A soft glove that moves a weak hand is held at the wrist by one strap, pulled hand-tight and peeled open at every session; it carries none of the glove's driving force. It goes once round a cuff that measures 70 by 46 mm outside, with 24 mm flats on back and palm and half-round ends of 23 mm radius. Measured from the cuff's lower edge, the strap may lie between 8 mm, where a binding ends, and 43 mm, where a seam begins. Its root is sewn to the back of the cuff; its free end laps that root and closes there with a hook patch 25 mm wide, about 32 mm long and 1 mm thick, which grips the strap's outer face. It is worn against sweat, indoors, and 20,000 are needed a year.

The strap has to be soft and has to take hook tape on its own face, so I cut it from 2 mm neoprene with a looped jersey facing. A steel-rule die makes it as a plain flat strip.

The width is 32 mm. That fits the 35 mm between binding and seam, and leaves 3.5 mm of cloth beside the hook patch on each side.

The length follows the path round the cuff, along the middle of the cloth. It is 18 mm of root, 75.4 mm round the first end, 24 mm across the palm, 80.1 mm round the second end, 24 mm back over the root, 17.9 mm down the next curve and a 2.5 mm tail: 242 mm. The second end is longer because strap and patch lift the lap by 3 mm.

The lap comes to about 38 mm, enough for the whole patch with a small margin at each end. The free corners are rounded by 0.5 mm.

The part in FreeCAD (millimetres):

```python
"""Wrist strap, drawn wound as it is worn.

x = 0 is the root's end, y = 0 the middle of the width, 27 mm from the cuff's lower edge, and z = 0 the root's outer face; y runs toward the fingers.
"""

import math
import FreeCAD as App
import Part
from FreeCAD import Vector

CLOTH = 2
WRIST_W = 70
WRIST_T = 46
STRAP_W = 32
STRAP_ROOT = 18
STRAP_LAP = 38  # degrees that the free end runs down the curve beyond the back
STRAP_END = 2.5
HOOK_T = 1


def way(angle):
    """The strap's direction after it has turned by an angle."""
    return Vector(math.cos(math.radians(angle)), 0, -math.sin(math.radians(angle)))


def outward(angle):
    return Vector(math.sin(math.radians(angle)), 0, math.cos(math.radians(angle)))


def wound_line(flats, bends, depth):
    """Edges and free end of the line that runs at a depth below the outer face, from the lengths of the flats and the (angle, radius) between them."""
    at, heading, edges = Vector(0, -STRAP_W / 2, -depth), 0, []
    for k, flat in enumerate(flats):
        end = at + way(heading) * flat
        edges.append(Part.LineSegment(at, end).toShape())
        at = end
        if k < len(bends):
            angle, radius = bends[k]
            r = radius + CLOTH - depth
            center = at - outward(heading) * r
            middle = center + outward(heading + angle / 2) * r
            end = center + outward(heading + angle) * r
            edges.append(Part.Arc(at, middle, end).toShape())
            at, heading = end, heading + angle
    return edges, at


def strap(flats, bends, width, end_radius):
    """A strap wound from x = 0, with the corners of its free end rounded."""
    outer, outer_end = wound_line(flats, bends, 0)
    inner, inner_end = wound_line(flats, bends, CLOTH)
    tip = Part.LineSegment(outer_end, inner_end).toShape()
    root = Part.LineSegment(Vector(0, -width / 2, -CLOTH), Vector(0, -width / 2, 0)).toShape()
    profile = Part.Face(Part.Wire(outer + [tip] + inner[::-1] + [root]))
    body = profile.extrude(Vector(0, width, 0))

    middle = (outer_end + inner_end) * 0.5
    corners = [
        e for e in body.Edges
        if abs(e.CenterOfMass.x - middle.x) < 0.01 and abs(e.CenterOfMass.z - middle.z) < 0.01
    ]
    return body.makeFillet(end_radius, corners)


WRIST_R, WRIST_FLAT, LAP_RISE = WRIST_T / 2, WRIST_W - WRIST_T, CLOTH + HOOK_T

result = strap(
    [STRAP_ROOT, WRIST_FLAT, WRIST_FLAT, STRAP_END],
    [(180, WRIST_R), (180, WRIST_R + LAP_RISE / 2), (STRAP_LAP, WRIST_R + LAP_RISE)],
    STRAP_W,
    0.5,
)
Part.show(result)
```
